This is the live core of an upright 12 kV bushing: it brings 630 A through the roof of a breaker. Heights count from the roof's top face, on the bushing's axis.

Epoxy is cast round it from −150 to 199 mm, then silicone up to 202. A metal collar grips the epoxy up to 20 mm; above that it is only 38 mm across.

On top the customer's lug fits an M20 stud, between two 10 mm nuts and two 3 mm washers. The line can pull the lug sideways with 500 N at 221 mm.

Below, a flat copper terminal lies with its face 7 mm beside the axis and its top edge at −171. Two M10 bolts with 23 mm washers hold it, through holes at −185 and −209. An epoxy wall begins at −239.

Stay under 3.5 A/mm². The top stands in rain. 1,500 a year.

One solid bar of ETP copper runs from lug to terminal, so no joint is buried in the epoxy where it could heat up unseen.

The bar is 25 mm thick. Without help from the epoxy, the line's pull bends it at the collar with 500 × (221 − 20) / 1,534 = 66 MPa. Its 491 mm² carry 1.3 A/mm².

The M20 stud begins above the silicone. Its 39 mm of thread take nuts and washers (26 mm) and leave 13 mm for the lug and a free end. The 16.4 mm groove under the thread lets the tool run out; there the current is 630 / 211 = 3.0 A/mm².

At the foot two flats leave a tongue 14 mm thick, which puts its face 7 mm from the axis. Beside a 10.5 mm hole 184 mm² remain, or 3.4 A/mm², just inside the limit. The tongue ends 13 mm past the lower hole, so that the washer doesn't overhang its end.

It is round for most of its length, so it is turned; flats and holes are milled and drilled. The model leaves out the knurl that keys the bar in the epoxy; it must be rolled on the 25 mm round before casting.

The model, in CadQuery:

```python
"""Middle conductor."""

import math
import cadquery as cq

LID_Y, EAVES_Z, RIDGE_Y, SLOPE = 280, 410, 102, 8
RIDGE_Z = EAVES_Z + (LID_Y - RIDGE_Y) * math.tan(math.radians(SLOPE))
TRUNK_TOP = 202
STUD_TOP = 246
CONDUCTOR_D = 25
TONGUE_T = 14
TONGUE_TOP = -156
LAP_ZS = (226, 250)
LAP_HOLE = 10.5
LAP_EDGE = 13
STUD_L, STUD_RELIEF = STUD_TOP - TRUNK_TOP - 1, (16.4, 4)  # the relief as (diameter, width)
STUD_START = STUD_TOP - STUD_L + STUD_RELIEF[1]
SIDES = (-1, 1)

# As seen from a bushing
lap_holes = [(0, z - RIDGE_Z) for z in LAP_ZS]

# Ends in a stud M20 for the line. The knurl under that, which keys it in the cast core, isn't drawn.
r, neck, shoulder = CONDUCTOR_D / 2, STUD_RELIEF[0] / 2, STUD_TOP - STUD_L
end = round(lap_holes[0][1]) - LAP_EDGE

conductor = (
    cq.Workplane("XZ")
    .moveTo(0, end)
    .lineTo(r - 2, end)
    .tangentArcPoint((r, end + 2), relative=False)
    .lineTo(r, shoulder)
    .lineTo(neck, shoulder)
    .lineTo(neck, STUD_START)
    .lineTo(10, STUD_START)
    .lineTo(10, STUD_TOP - 2)
    .lineTo(8, STUD_TOP)
    .lineTo(0, STUD_TOP)
    .close()
    .revolve(360, (0, 0, 0), (0, 1, 0))
)

# one flat for the terminal, one for the bolts' washers
flats = (
    cq.Workplane("XY", origin=(0, 0, end))
    .pushPoints([(s * (TONGUE_T + r) / 2, 0) for s in SIDES])
    .rect(r, 2 * r)
    .extrude(TONGUE_TOP - end)
)

holes = (
    cq.Workplane("YZ")
    .pushPoints(lap_holes)
    .circle(LAP_HOLE / 2)
    .extrude(r, both=True)
)

result = conductor.cut(flats).cut(holes)
```
